Patients hold on to handlebars that reach forward from the ends of a crossbeam, and this piece stiffens each of those corners. The crossbeam is aluminium, 150 mm high and 20 thick. Four 9 mm holes run through its thickness, 12 and 44 mm inboard of its end face, 20 mm above and below mid height. A 10 mm side plate is screwed to the beam's end at half its thickness. It reaches back past the rear face, where it has two more 9 mm holes, 38 mm behind that face and 62 mm apart in height. A patient may push sideways with 300 N, 800 mm ahead of the beam. Forty are needed each year.

A sideways push of 300 N at 800 mm turns the side plate with 240 N m. Held by the beam's end alone, the plate would have only 10 mm of lever between its screws and the beam's edge, and the screws would see 24 kN. A block behind the beam adds a second row of screws 48 mm from the first. The pull falls to 5 kN, or 2.5 kN for each of two M8.

The block is sawn from 6061 bar at 56 x 84 x 50 mm and stands flush with the beam's end. Its front has four M8 threads on a 32 x 40 mm pattern, and its outer face has two at 62 mm. All are 17 mm deep, about twice the thread's diameter, as aluminium asks. The 50 mm depth leaves 12 mm behind the second row.

CAD program (CadQuery, mm):

```python
"""Corner block. Behind each end of the crossbeam

z = 0 is the beam's rear face, and z points forward; y is up from the beam's mid height;
x points outward from the block's middle, 28 mm in from the beam's end.
"""

import cadquery as cq

PITCH = {3: 0.5, 4: 0.7, 5: 0.8, 6: 1, 8: 1.25, 10: 1.5, 12: 1.75, 16: 2}  # ISO 261
CORNER_BLOCK = (56, 84, 50)
CORNER_BOLT = (31, -38)


def grid(xs, ys):
    return [(x, y) for x in xs for y in ys]


def both(v):
    return -v, v


def tap(body, face, spots, d, depth):
    """Blind threads, drilled three pitches deeper."""
    return (
        body.copyWorkplane(face)
        .pushPoints(spots)
        .hole(round(d - PITCH[d], 1), depth + 3 * PITCH[d])
        .copyWorkplane(face)
        .pushPoints(spots)
        .hole(d, depth)
    )


CORNER_SCREWS = grid(both(16), both(20))

w, h, t = CORNER_BLOCK
corner = cq.Workplane("XY", origin=(0, 0, -t)).box(w, h, t, centered=(True, True, False))
corner = tap(corner, cq.Workplane("XY"), CORNER_SCREWS, 8, 17)
corner = tap(
    corner,
    cq.Workplane("YZ", origin=(w / 2, 0, 0)),
    grid(both(CORNER_BOLT[0]), CORNER_BOLT[1:]),
    8,
    17,
)

result = corner
```
